- Rear half of a long robot forearm; every kilogram here loads all the joints behind it.
- Datum: rear face, z forward. Front face at z 448.
- Rear neighbour: hub with a spigot 236 mm across and 5 long; twelve M8 on a 280 mm circle, put in from the front, clamp through to a bearing.
- Front neighbour: the same spigot, circle and screw size, its screws coming from ahead. A 10 mm dowel clocks each end at 15° round, midway between the screws at 0° and 30°; the rear one is tight in the hub, the front one in this part.
- Two grease ports in the hub, at z 13, 105° and 255° round, must stay reachable.
- A cable bundle of about 20 mm passes inside.
- Customers want somewhere to mount a valve block.
- Bending at the rear 4,800 N m at rest, and up to 12,250 when the elbow drive peaks; torsion 2,950 N m at peak.
- Dust. 200 a year.

A round tube is best for bending in every direction, as the forearm rolls. I cast it in A356 with both flanges in one piece, round a single core, so nothing is welded in the load path.

At 244 mm outside and 226 mm inside, bending at rest gives 4.8 × 10⁶ × 122 / (45.9 × 10⁶) = 13 MPa, and at the elbow drive's peak 12.25 × 10⁶ × 122 / (45.9 × 10⁶) = 33 MPa. Stiffness and a castable 9 mm wall set the size, not strength.

The flanges are 316 mm across. The rear one, 32 mm thick, has clear holes and a milled land for hardened washers, since bare screw heads would sink into the aluminium. The front one has threads right through its 28 mm. A 6 mm recess at each end takes a spigot.

Two 10 mm holes through the rear flange lead to the grease ports. Left open, they would let dust into the tube, so each is shut by a push-in plug of NBR rubber for a 10 mm hole, pulled out by its head for greasing. The holes are 45 mm long, so the plug is a ribbed one that grips the bore; one that snaps in behind a thin sheet would not hold. A cast pad with two M8 threads takes a valve block. Inside, a ring at z 330 has twelve holes by which the casting is held for machining.

CAD program (build123d, mm):

```python
"""Forearm tube."""

import math
from functools import cache
from typing import NamedTuple
from build123d import *

STOCK = 4
LEAD_IN = 1
BREAK, BREAK_TIP = 0.5, 1.5  # chamfer on milled edges that a hand meets, and how far off the edge the cutter's point runs
PITCH = {3: 0.5, 4: 0.7, 5: 0.8, 6: 1, 8: 1.25, 10: 1.5, 12: 1.75, 16: 2, 20: 2.5}
TAP_DRILL = {3: 2.5, 4: 3.3, 5: 4.2, 6: 5, 8: 6.8, 10: 8.5, 12: 10.2, 16: 14, 20: 17.5}
CLEAR = {3: 3.4, 4: 4.5, 5: 5.5, 6: 6.6, 8: 9, 10: 11, 12: 13.5, 16: 17.5, 20: 22}
DOWEL = 10
X, Y, Z = Vector(1, 0, 0), Vector(0, 1, 0), Vector(0, 0, 1)
CUT = Mode.SUBTRACT


class Holes(NamedTuple):
    """A set of like holes. Each place lies on the face, with its z pointing out of the metal."""
    places: list
    d: float
    depth: float
    tapped: bool = False
    blind: bool = False
    fine: float = 0  # the pitch of a fine thread


class Rim(NamedTuple):
    """A round edge of a milled face. The plane's z points out of the metal."""
    plane: Plane
    radius: float
    side: int = 1  # -1 in a bore
    arc: tuple = (0, 360)  # where the edge stands free


def facing(way, x=0, y=0, z=0):
    """The plane through a point that looks along a main axis."""
    return Plane((x, y, z), x_dir=Y if abs(way.X) else X, z_dir=way)


def spots(plane, points):
    return [plane.location * Pos(*point) for point in points]


def polar(radius, angle):
    return radius * math.cos(math.radians(angle)), radius * math.sin(math.radians(angle))


def ring(plane, radius, count, start=0):
    return spots(plane, [polar(radius, start + 360 * k / count) for k in range(count)])


def four(a, b):
    return [(a, b), (-a, b), (-a, -b), (a, -b)]


def clearance(places, size, depth):
    return Holes(places, CLEAR[size], depth)


def tapped(places, size, depth, blind=True):
    return Holes(places, size, depth, True, blind)


def radial(radius, angle, z):
    """The plane that looks out from the z axis."""
    return Plane((*polar(radius, angle), z), x_dir=Z, z_dir=(*polar(1, angle), 0))


def dowel(plane, radius, angle=0, d=DOWEL, holder=1):
    """The holes for the pin that clocks a joint face: the one under the plane, and the one over it. The pin is tight in the holder's."""
    place = ring(plane, radius, 1, angle)[0]
    return [Holes([place * Rot(180 * k, 0, 0)], d + 0.2 * (k != holder), 1.5 * d + 1, blind=True) for k in (0, 1)]


def eased(radius):
    """The seat for a spigot of that radius, where no gear mesh hangs on its centring."""
    return radius + (0.1 if radius > 100 else 0.05)


def sunk(places, depth):
    return [place * Pos(0, 0, -depth) for place in places]


TUBE_START, TUBE_END, FOREARM_R, FOREARM_BORE_R, RIM_R, RIM_BOLT_R = 370, 818, 122, 113, 158, 140
TUBE_RIMS = (32, 28)
RIM_PILOT_R = 118
RIM_PILOT_L = 6
TUBE_L = TUBE_END - TUBE_START
RIM_SPOTS, RIM_LAND_R = ring(Plane.XY, RIM_BOLT_R, 12), FOREARM_R + 6
RIM_COLLAR = (RIM_LAND_R + 4, 1.5)  # foot of the cast slope that the land runs out on: radius, and height over the land
TUBE_SCREWS = clearance(sunk(RIM_SPOTS, -TUBE_RIMS[0]), 8, TUBE_RIMS[0])
TUBE_ENDS, TUBE_LAND = [Rim(facing(Z, z=TUBE_L), RIM_R), Rim(facing(-Z), RIM_R)], Rim(facing(Z, z=TUBE_RIMS[0]), RIM_R)
TUBE_FRONT_TAPS = tapped(sunk(RIM_SPOTS, -TUBE_L), 8, TUBE_RIMS[1] + 4, False)
TUBE_DOWELS = [dowel(Plane.XY, RIM_BOLT_R, 15, holder=0)[1], dowel(facing(Z, z=TUBE_L), RIM_BOLT_R, 15)[0]._replace(d=DOWEL - 0.02)]
ROLL_PORT_X, ROLL_PORT_ANGLES = 383, (105, 255)  # the hub's grease ports, reached through the rear flange; X counts on the same scale as TUBE_START, the rear face
TUBE_PORTS = Holes([radial(RIM_R, angle, ROLL_PORT_X - TUBE_START).location for angle in ROLL_PORT_ANGLES], 10, RIM_R - FOREARM_BORE_R + 1)  # each is shut by a ribbed rubber plug
TUBE_PAD = radial(FOREARM_R + 10, 180, 90)  # for a valve block or hose guide
TUBE_PAD_TAPS = tapped(ring(TUBE_PAD, 20, 2), 8, 12)
TUBE_RIB_Z, TUBE_RIB_T = 330, 12  # its holes hold the tube on the machine
TUBE_HOLDS = Holes(ring(facing(Z, z=TUBE_RIB_Z + TUBE_RIB_T), 92, 12, 15), 9, TUBE_RIB_T)


def corners(points):
    """The edges of a closed outline. A third number rounds that corner, or chamfers it if negative."""
    ends = []
    for k, point in enumerate(points):
        here = Vector(*point[:2])
        back, on = ((Vector(*points[(k + step) % len(points)][:2]) - here).normalized() for step in (-1, 1))
        size, half = point[2] if len(point) > 2 else 0, math.radians(back.get_angle(on)) / 2
        leg = size / math.tan(half) if size > 0 else -size
        middle = here + (back + on).normalized() * (size / math.sin(half) - size) if size > 0 else None
        ends.append((here + back * leg, middle, here + on * leg))
    edges = []
    for (first, middle, last), following in zip(ends, ends[1:] + ends[:1]):
        if middle is not None:
            edges.append(Edge.make_three_point_arc(first, middle, last))
        elif first != last:
            edges.append(Edge.make_line(first, last))
        if (following[0] - last).length > 1e-6:
            edges.append(Edge.make_line(last, following[0]))
    return edges


def outline(points, plane=Plane.XY):
    face = Face(Wire(corners(points)))
    return plane * (face if face.normal_at().Z > 0 else -face)


def oblong(length, width, radius, plane=Plane.XY, at=(0, 0)):
    return outline([(at[0] + x, at[1] + y, radius) for x, y in four(length / 2, width / 2)], plane)


def spun(points, plane=Plane.XY):
    """Section and axis for a revolve: (radius, height) points about the plane's normal."""
    return outline(points, Plane(plane.origin, x_dir=plane.x_dir, z_dir=-plane.y_dir)), Axis(plane.origin, plane.z_dir)


def band(inner, outer, low, high, ease=0):
    """The section of a plain ring or disc."""
    return [(inner, low, ease * bool(inner)), (outer, low, ease), (outer, high, ease), (inner, high, ease * bool(inner))]


def seat(radius, depth):
    """The section of a milled recess under its face, with a lead-in."""
    return [(0, -depth), (radius, -depth), (radius, -LEAD_IN), (radius + LEAD_IN, 0), (0, 0)]


@cache
def drill_room(d, depth, is_tapped, blind):
    core, deep = (TAP_DRILL[d] / 2, depth + 3 * PITCH[d]) if is_tapped and blind else (d / 2, depth)
    floor = [(core, -depth)] * (core < d / 2) + [(core, -deep)] * (deep > depth) + [(0, -deep - 0.6 * core * blind)]
    with BuildPart() as room:
        revolve(*spun([(0, 0), (d / 2, 0), (d / 2, -depth), *floor]))
    return room.part


def drill(*sets):
    """Cuts sets of holes in the piece that is being built."""
    for holes in sets:
        room = drill_room(holes.d, holes.depth, holes.tapped, holes.blind)
        with Locations(*holes.places):
            add(room, mode=CUT)


def break_rims(*rims):
    """Chamfers round edges of the piece that is being built."""
    for plane, radius, side, (start, end) in rims:
        section = [(radius - side * BREAK, 0), (radius + side * BREAK_TIP, -BREAK - BREAK_TIP), (radius + side * BREAK_TIP, 0)]
        revolve(*spun(section, Plane(plane.location * Rot(0, 0, start))), end - start, mode=CUT)


def zero_mark(plane, length):
    """A cast vee along a flange's rim."""
    return outline([(RIM_R - 2, 0), (RIM_R + 2, -4), (RIM_R + 2, 4)], plane), length


@cache
def tube_outside():
    """The faces of both flanges lean from the parting, which lies across x."""
    rims, lean = ((1 - STOCK, TUBE_RIMS[0] + 2), (TUBE_L - TUBE_RIMS[1], TUBE_L + STOCK - 1)), 3
    collar_r, collar_z = RIM_COLLAR[0], TUBE_RIMS[0] + RIM_COLLAR[1]
    with BuildPart() as tube:
        for low, high in rims:
            extrude(outline([(-RIM_R - 1, low), (0, low - lean), (RIM_R + 1, low), (RIM_R + 1, high), (0, high + lean), (-RIM_R - 1, high)], Plane.XZ), RIM_R + 1, both=True)
        revolve(*spun(band(0, RIM_R, -10, TUBE_L + 10)), mode=Mode.INTERSECT)
        revolve(*spun([(0, 10), (collar_r, 10), (collar_r, collar_z), (FOREARM_R, collar_z + collar_r - FOREARM_R, 8), (FOREARM_R, rims[1][0] - 7, 12), (FOREARM_R + 9, rims[1][0] + 1), (0, rims[1][0] + 1)]))
        extrude(*zero_mark(Plane.XY.offset(-10), TUBE_L + 20), mode=CUT)
        extrude(oblong(64, 32, 8, TUBE_PAD.offset(-14)), 14, taper=5)
    return tube.part


TUBE_CORE = [(FOREARM_BORE_R, TUBE_RIB_Z, 5), (76, TUBE_RIB_Z, 4), (76, TUBE_RIB_Z + TUBE_RIB_T, 4), (FOREARM_BORE_R, TUBE_RIB_Z + TUBE_RIB_T, 5)]

with BuildPart() as tube:
    add(tube_outside())
    revolve(*spun([(0, -10), (FOREARM_BORE_R, -10), *TUBE_CORE, (FOREARM_BORE_R, TUBE_L + 10), (0, TUBE_L + 10)]), mode=CUT)
    for end in (facing(-Z), facing(Z, z=TUBE_L)):
        revolve(*spun(band(0, RIM_R + 1, 0, 10), end), mode=CUT)
        revolve(*spun(seat(eased(RIM_PILOT_R), RIM_PILOT_L), end), mode=CUT)
    revolve(*spun(band(RIM_LAND_R, RIM_R + 1, TUBE_RIMS[0], TUBE_RIMS[0] + 6)), mode=CUT)
    drill(TUBE_SCREWS, TUBE_FRONT_TAPS, TUBE_HOLDS, *TUBE_DOWELS, TUBE_PORTS, TUBE_PAD_TAPS)
    break_rims(*TUBE_ENDS, TUBE_LAND)

result = tube.part
```
